The spring mechanism of a circuit breaker is built between two upright steel plates. Spacers must hold these plates parallel at a fixed distance, so that the shafts between them turn freely.

- The plates are 4 mm thick, and their inner faces must stand 86 mm apart. The shafts' shoulders are 85.6 mm apart and need their end play.
- At each of three places, both plates have a 6.6 mm hole, in line. The plates are fitted one after the other, from outside.
- The spring forces run in the planes of the plates, not along the spacers.
- The tightest place is beside a camshaft whose axis is 39.8 mm from the spacer's. Its cams sweep a radius of 33 mm.
- Indoor air, with no maintenance for years.
- 12,000 a year, all three places alike.

Only the length matters closely here: 86 mm between faced ends, which leaves the shafts 0.4 mm of end play. The spacer is therefore a plain round bar that needs work at its ends alone. Free-cutting steel suits the facing and tapping, and zinc plating keeps off rust.

Both ends are tapped M6 to suit the plates' 6.6 mm holes. One plate can then be screwed on first and the other added once the shafts are in. An M6 × 16 screw through 4 mm of plate reaches 12 mm into the thread, two diameters. The hole is 16 mm deep, so the screw cannot bottom before it clamps.

A diameter of 10 mm leaves 2 mm of wall round the thread. Beside the camshaft, 39.8 − 33 − 5 = 1.8 mm remains to the sweeping cams; a 14 mm bar would be struck. Both ends are alike, so the spacer fits either way round and at all three places.

CAD program (OpenSCAD, mm):

```openscad
// Spacer.

$fn = 96;

SIDES = [-1, 1];
TIE_D = 10;
TIE_THREAD = 16;
PLATE_IN = 43;
eps = 0.01;

half = PLATE_IN;

// A shaft along x, alike at both ends. Both ends are chamfered.
module turned_both_ways(d, half, edge = 0.4) {
    rotate([0, 90, 0])
        rotate_extrude()
            polygon([
                [0, -half],
                [d / 2 - edge, -half],
                [d / 2, -half + edge],
                [d / 2, half - edge],
                [d / 2 - edge, half],
                [0, half]
            ]);
}

difference() {
    turned_both_ways(TIE_D, half);
    for (s = SIDES)
        rotate([0, s * 90, 0])
            translate([0, 0, half - TIE_THREAD])
                cylinder(d = 6, h = TIE_THREAD + eps);  // M6
}
```
